Wanted: the 7-inch propeller for those rotors of a quadcopter that turn clockwise, seen from above. 30,000 a year.

It stands on a flat face 12 mm across, with a recess 8 mm across and 1 mm deep round the shaft. The shaft is 5 mm thick and ends 16 mm above that face; its M5 thread starts at 6 mm. A nut 7 mm high, with a flange 10.5 mm across, clamps the propeller and must have its whole height on the thread. The next shafts are 240 mm away.

The motor gives 0.33 N m at 24,300 rpm, and we need 23.5 N of static thrust from that. At 100 km/h forward (28 m/s) the blades must still pull. Owners treat propellers as wear parts, so keep it cheap. It meets grass, grit and sun.

A constant blade would see half the density times tip speed squared, 1,360 x 226² / 2 = 35 MPa. These blades taper from 3.1 mm thick at 15 mm radius to about 1 mm at the tip, which lowers it. Glass-filled nylon, PA6-GF30, bears that and holds its twist better than the softer polycarbonate. It is injection moulded; the gate's mark falls in the recess round the shaft.

The disc is 178 mm, so neighbours pass 62 mm apart. Three cambered blades, about 20 mm wide at most, climb about 82 mm a turn: 33 m/s at 24,300 rpm, more than the 28 m/s asked. The trailing edge is 0.4 mm, thin but still mouldable.

The hub is 8.6 mm high. With the 7 mm nut that makes 15.6 of the 16 mm. At 13.2 mm across it supports the whole nut flange. The bore starts at 5.05 mm and widens upward for draft. Thrust has to be proved on a stand.

The model, in CadQuery:

```python
"""Propeller CW."""

import math
import cadquery as cq

SIDES = (1, -1)
PROP_PITCH, ROOT_ANGLE, CAMBER = 3.5 * 25.4, 23, 0.03
TRAILING_T, TWIST_FROM = 0.4, 15  # inside this radius the blade flattens into the hub
HUB_D, HUB_H, HUB_BORE, HUB_DRAFT, BORE_DRAFT, BLADES = 13.2, 8.6, 5.05, 1.5, 0.7, 3
ROOT_ROWS = [(3, -5.3, 5.3, 7.4, 5, 0), (6.2, -5.9, 5.9, 7.2, 4.6, 1), (7, -5.3, 5.4, 5.5, 2.8, 1), (8.5, -5.2, 5.5, 4.4, 1.7, 0.9), (11, -5.4, 6.2, 3.7, 1, 0.5), (15, -6.2, 7.3, 3.1, 0.5, 0)]
SPAN_ROWS = [(25.5, -8.4, 9.7, 2.2), (36, -9, 10.4, 1.8), (46.5, -8.6, 9.9, 1.5), (57, -8.1, 8.6, 1.35), (67.5, -7.5, 6.8, 1.25), (78, -6.9, 4.7, 1.15), (85.5, -6.5, 2.6, 1.1), (88.7, -5.6, -0.2, 1.05)]
BLADE_ROWS = [*ROOT_ROWS, *((*row, TRAILING_T, 0) for row in SPAN_ROWS)]


def turned(point, degrees):
    c, s = math.cos(math.radians(degrees)), math.sin(math.radians(degrees))
    return (point[0] * c - point[1] * s, point[0] * s + point[1] * c, *point[2:])


AIRFOIL = [(0, 0), (0.1, 0.22), (0.3, 0.6), (0.5, 0.88), (0.7, 1), (0.85, 0.89), (0.95, 0.59), (0.9875, 0.32)]


def camber_line(row, share, hand):
    """A point in the middle of a blade's thickness. hand: 1 turns anticlockwise seen from above, -1 clockwise."""
    radius, trailing, leading, _, _, wrap = row
    slope = min(PROP_PITCH / (2 * math.pi * radius), math.tan(math.radians(ROOT_ANGLE)))
    chord = leading - trailing
    rise = chord * ((share - 0.5) * slope * 0.92 + 4 * CAMBER * share * (1 - share))
    across, z = hand * (trailing + share * chord), HUB_H / 2 - 0.1 + rise * min(1, radius / TWIST_FROM) ** 2
    return cq.Vector(radius, across, z) * (1 - wrap) + cq.Vector(turned((radius, 0, z), math.degrees(across / radius))) * wrap


def blade_section(row, hand):
    """One curve runs from the trailing edge over the back, round the nose and along the face."""
    thickness, edge = row[3:5]
    half = lambda share, full: (full * thickness + (1 - full) * edge * (1 - share)) / 2
    back, face = ([camber_line(row, share, hand) + cq.Vector(0, 0, way * half(share, full)) for share, full in AIRFOIL] for way in SIDES)
    from_nose = [math.sqrt(1 - share) for share, _ in AIRFOIL]
    skin = cq.Edge.makeSpline([*back, camber_line(row, 1, hand), *face[::-1]], parameters=[*(-s for s in from_nose), 0, *from_nose[::-1]])
    return cq.Wire.assembleEdges([skin, cq.Edge.makeLine(face[0], back[0])])


def make_propeller(hand):
    hub = cq.Solid.makeCone(HUB_D / 2, HUB_D / 2 - HUB_H * math.tan(math.radians(HUB_DRAFT)), HUB_H)
    bore = cq.Solid.makeCone(HUB_BORE / 2, HUB_BORE / 2 + HUB_H * math.tan(math.radians(BORE_DRAFT)), HUB_H)
    blade = cq.Workplane(obj=cq.Solid.makeLoft([blade_section(row, hand) for row in BLADE_ROWS]))
    propeller = cq.Workplane(obj=hub)
    for i in range(BLADES):
        propeller = propeller.union(blade.rotate((0, 0, 0), (0, 0, 1), i * 360 / BLADES))
    return propeller.cut(cq.Workplane(obj=bore))


result = make_propeller(-1)
```
